Coordinates in mm from the middle of a drive's underside; x lengthwise, z up.
- Job: hold down a mains board, insulate it from a low-voltage board above, and carry that board.
- Mains board: top at z 6.9, x -41.2 to 8, y ±20.9. Keep 18 above it free, 13 under the upper screws. Its ends rest on ribs, each with a bead of silicone that takes up the board's tolerance in thickness.
- Base screw bosses, tops z 6.9: (-44, ±17.4) and (10.9, ±13.6), for 2.2 x 6.5 screws.
- Upper board: underside z 27.6, 1.2 thick; 2.2 x 6.5 screws at (-26.5, 17) and (3, -17).
- Cord strain relief: top z 6.9, x -47.5 to -41.4, y ±6.3; keep it from lifting. Its two cores run inward below z 15, within y ±4.5 over the relief and ±5 beyond.
- Two 24 V leads rise at x 2 and 4, y 17.8.
- Housing walls: y ±21.6. Two housing screw bosses, 4.6 across, stand at (-43.8, ±10), z 3.4 to 10.5; keep clear of them. Motor: 36 across, centred at x 27.
- Flame-retardant; 100,000 a year.

The part is insulation, clamp and shelf in one, so it is moulded in PC-ABS V0. It is a bridge: two 1.3 mm end walls stand on the mains board directly over the ribs, so clamping does not bend the board. The long sides are open.

The roof is 1.4 mm thick and lies 18.4 mm above the board. A notch at one edge lets the 24 V leads through. The bosses for the upper board's screws hang below the roof and are closed by 1.2 mm of plastic, so no screw opens a path to the mains side. Four small rests support that board 0.9 mm above the roof.

Feet 1.6 mm thick take the four base screws. Two tabs reach over the strain relief at y 4.6 to 7.4, outside the cores, which pass through a 10.4 mm opening in the end wall.

The tool parts under the feet. Its core reaches up to the roof, and pins in the cavity form the blind screw holes.

The model, in build123d:

```python
"""Board bracket."""

import math
from collections import namedtuple
from build123d import *

WIDTH = 47
DRAFT = 0.5
RIB = 1.2
PILOT_D = 1.8
CLEAR_D = 2.5
BOSS_D = 4.6
SHORT_SCREW_L = 6.5
BOARD_X = (-41.2, 8)
SUPPLY_Y = 20.9
SUPPLY_Z, SUPPLY_T, CONTROL_Z, CONTROL_T = 5.3, 1.6, 27.6, 1.2
SUPPLY_TOP, CONTROL_TOP = SUPPLY_Z + SUPPLY_T, CONTROL_Z + CONTROL_T
LEAD_NOTCH_X, LEAD_NOTCH_Y = (0.8, 5.2), 16.4
BRACKET_WALL, BARRIER_Z, FOOT_T, CORE_WAY, TAB_X, TAB_Y = 1.3, (25.3, 26.7), 1.6, 5.2, -46, (4.6, 7.4)
BRACKET_SCREWS = [(x, j * y) for x, y in ((-44, 17.4), (10.9, 13.6)) for j in (-1, 1)]
CONTROL_SCREWS, CONTROL_RESTS, REST_D = [(-26.5, 17), (3, -17)], [(-38, -17), (-38, 17), (-21, -17), (4, 13)], 3
Connector = namedtuple("Connector", "length width height mated span")  # span: between its outer wires
VH = Connector(11.8, 13.4, 8.5, 18.2, 7.92)
LOW = (Align.CENTER, Align.CENTER, Align.MIN)


def post(d, z0, z1, draft=0.0, mode=Mode.ADD):
    """A round post or hole at each active location, d across at z0; with draft it narrows toward z1."""
    d1 = d - 2 * abs(z1 - z0) * math.tan(math.radians(draft))
    with Locations((0, 0, min(z0, z1))):
        if draft:
            Cone(*((d / 2, d1 / 2) if z1 > z0 else (d1 / 2, d / 2)), abs(z1 - z0), align=LOW, mode=mode)
        else:
            Cylinder(d / 2, abs(z1 - z0), align=LOW, mode=mode)


def block(xs, ys, z0, z1, draft=0.0, mode=Mode.ADD):
    """A block that spans xs and ys at z0; with draft it narrows toward z1."""
    with BuildSketch(Plane.XY.offset(z0), mode=Mode.PRIVATE) as base:
        with Locations((sum(xs) / 2, sum(ys) / 2)):
            Rectangle(abs(xs[1] - xs[0]), abs(ys[1] - ys[0]))
    extrude(base.sketch, abs(z1 - z0), dir=(0, 0, math.copysign(1, z1 - z0)), taper=draft, mode=mode)


CONTROL_PILOT = CONTROL_TOP - SHORT_SCREW_L - 0.6

inside = (BOARD_X[0] + BRACKET_WALL, BOARD_X[1] - BRACKET_WALL)
with BuildPart() as bracket:
    block(BOARD_X, (-SUPPLY_Y, SUPPLY_Y), SUPPLY_TOP, BARRIER_Z[1], DRAFT)
    block(inside, (-WIDTH, WIDTH), SUPPLY_TOP, BARRIER_Z[0], DRAFT, Mode.SUBTRACT)
    # Ways for the mains cores and the 24 V leads
    block((BOARD_X[0] - 1, inside[0] + 1), (-CORE_WAY, CORE_WAY), SUPPLY_TOP, SUPPLY_TOP + VH.height, 1, Mode.SUBTRACT)
    block(LEAD_NOTCH_X, (LEAD_NOTCH_Y, WIDTH), *BARRIER_Z, mode=Mode.SUBTRACT)
    # Feet, and two tabs that hold the cord's strain relief down
    with BuildSketch(Plane.XY.offset(SUPPLY_TOP)):
        for x, y in BRACKET_SCREWS:
            wall = BOARD_X[0] + BRACKET_WALL / 2 if x < 0 else BOARD_X[1] - BRACKET_WALL / 2
            with Locations(((x + wall) / 2, y)):
                Rectangle(abs(x - wall), BOSS_D)
        with Locations(*BRACKET_SCREWS):
            Circle(BOSS_D / 2)
            Circle(CLEAR_D / 2, mode=Mode.SUBTRACT)
    extrude(amount=FOOT_T)
    for side in (-1, 1):
        block((TAB_X, BOARD_X[0]), (side * TAB_Y[0], side * TAB_Y[1]), SUPPLY_TOP, SUPPLY_TOP + FOOT_T)
        block((BOARD_X[0], inside[0] - 0.3), (side * CORE_WAY, side * TAB_Y[1]), SUPPLY_TOP, SUPPLY_TOP + FOOT_T)
    # Rests and blind bosses for the control board
    with Locations(*CONTROL_RESTS):
        post(REST_D, BARRIER_Z[1], CONTROL_Z, 2)
    with Locations(*CONTROL_SCREWS):
        post(BOSS_D, BARRIER_Z[1], CONTROL_Z, 2)
        post(BOSS_D, BARRIER_Z[0], CONTROL_PILOT - RIB, 1)
        post(PILOT_D, CONTROL_Z, CONTROL_PILOT, DRAFT, Mode.SUBTRACT)

result = bracket.part
```
